This is the fixed half of a universal joint at the end of a motion platform's leg. It holds the swivelling spindle. At twelve to a machine we need 480 a year.

Distances run back from the joint's centre along the spindle.

- **Mounting:** face at 130 mm, with a 100 mm bore and six M10 threads on a 126 mm circle. Behind that bore is a pocket 108 mm wide, which ends 92 mm behind the face.
- **Spindle:** an 88 mm shoulder ends at 78 mm, then a 70 mm seal land. Two taper roller bearings, 45 × 85 × 20.75, sit between the shoulder at 92 mm and a locknut at about 169 mm. The spindle ends at 181 mm.
- **Closures:** a 70 × 90 × 10 shaft seal in front and an 85 × 10 press-in cap behind.

The leg loads the joint's centre with up to 20.4 kN, up to square to the spindle, and about 84 kN once in a runaway. It swings slowly, indoors.

Everything here is round, so C45 bar is turned from both ends and only the six flange holes need the mill.

- **Bearings:** the load hangs in front of both, so they should stand with their pressure centres far apart. The cups back onto the two ends of an inner rib, bored to 76 mm, with shoulders at 112.75 and 148 mm. The locknut draws the cones together. Seats are 0.04 mm under the cups' 85 mm, for a press fit.
- **Pilot:** 99.92 mm across and 64 mm long. It leaves 7.5 mm of wall round the rear cup and room behind it for locknut and cap.
- **Nose:** 104 mm across. It reaches 50 mm ahead of the mounting face, carries the front cup and the seal, and clears the M10 heads by 3 mm.
- **Flange:** 150 by 14 mm, with 11 mm holes.

The model, in build123d:

```python
"""Joint housing: z along the spindle, 0 at the joint's centre; distances back from there are negative."""

import math
from collections import namedtuple
from build123d import *

SLIP = 0.04
CUP_PRESS = 0.04
DOWN = (0, 0, -1)
STANDING = Align.CENTER, Align.CENTER, Align.MIN
Bore = namedtuple("Bore", "at along d depth through thread pitch seat sink reamed", defaults=(False, 0, 0, None, 0, False))
Taper = namedtuple("Taper", "code bore od width cone cup roller rollers lean")


def sin(degrees):
    return math.sin(math.radians(degrees))


def cos(degrees):
    return math.cos(math.radians(degrees))


def polar(radius, angle, z=0):
    return radius * cos(angle), radius * sin(angle), z


JOINT_BEARING = Taper("30209", 45, 85, 20.75, 19, 16, 9.4, 19, 13)
OVERHANG = 130  # from the mounting face to the joint's centre
JOINT_FLANGE_D, JOINT_FLANGE_T, JOINT_PILOT, JOINT_NOSE_D = 150, 14, 100, 104
JOINT_NOSE, JOINT_TAIL = -80, -194
FRONT_SEAT, REAR_SEAT = -92 - JOINT_BEARING.width, -148  # shoulders of the two cups
JOINT_CUP_SEAT = JOINT_BEARING.od - CUP_PRESS
JOINT_SEAL = (70, 90, 10)
JOINT_SCREWS = [polar(63, 60 * k)[:2] for k in range(6)]
JOINT_HOUSING = [
    (JOINT_PILOT - 2 * SLIP, JOINT_TAIL, 1), (JOINT_PILOT - 2 * SLIP, -OVERHANG), (JOINT_FLANGE_D, -OVERHANG, 0.5),
    (JOINT_FLANGE_D, JOINT_FLANGE_T - OVERHANG, 1), (JOINT_NOSE_D, JOINT_FLANGE_T - OVERHANG, 0, 1), (JOINT_NOSE_D, JOINT_NOSE, 3),
    (JOINT_SEAL[1], JOINT_NOSE, 1), (JOINT_SEAL[1], JOINT_NOSE - 11), (JOINT_CUP_SEAT, JOINT_NOSE - 11, 0.5),
    (JOINT_CUP_SEAT, FRONT_SEAT), (76, FRONT_SEAT), (76, REAR_SEAT), (JOINT_CUP_SEAT, REAR_SEAT), (JOINT_CUP_SEAT, JOINT_TAIL, 1)]
JOINT_HOUSING_HOLES = [Bore((x, y, JOINT_FLANGE_T - OVERHANG), DOWN, 11, JOINT_FLANGE_T, True) for x, y in JOINT_SCREWS]


def contour(corners):
    """Points (radius, z, middle of the arc that ends here or None) round a turned section."""
    spots, points = [Vector(c[0] / 2, c[1]) for c in corners], []
    for k, (here, corner) in enumerate(zip(spots, corners)):
        bevel, radius = (*corner[2:], 0, 0)[:2]
        back, ahead = ((spots[i] - here).normalized() * (bevel or radius) for i in (k - 1, (k + 1) % len(spots)))
        middle = here + (back + ahead) * (1 - math.sqrt(0.5))
        for spot, arc in ((here + back, None), (here + ahead, (middle.X, middle.Y) if radius else None)):
            if not points or math.dist(points[-1][:2], (spot.X, spot.Y)) > 1e-6:
                points.append((spot.X, spot.Y, arc))
    return points


def half_section(corners):
    points = contour(corners)
    with BuildSketch(Plane.XZ) as sketch:
        with BuildLine():
            for start, end in zip(points, points[1:] + points[:1]):
                ThreePointArc(start[:2], end[2], end[:2]) if end[2] else Line(start[:2], end[:2])
        make_face()
    return sketch.sketch


def drill(holes):
    """Cuts the holes into the part that is being built."""
    for hole in holes:
        with Locations(Plane(hole.at, z_dir=hole.along).location):
            Cylinder((hole.d - hole.pitch) / 2, hole.depth, align=STANDING, mode=Mode.SUBTRACT)
            if hole.thread:
                Cylinder(hole.d / 2, hole.thread, align=STANDING, mode=Mode.SUBTRACT)
            if hole.seat:
                Cylinder(hole.seat[0] / 2, hole.seat[1], align=STANDING, mode=Mode.SUBTRACT)
            if hole.sink:
                Cone(hole.sink / 2, 0, hole.sink / 2, align=STANDING, mode=Mode.SUBTRACT)


corners = JOINT_HOUSING
holes = JOINT_HOUSING_HOLES

with BuildPart() as piece:
    revolve(half_section(corners), Axis.Z)
    drill(holes)

result = piece.part
```
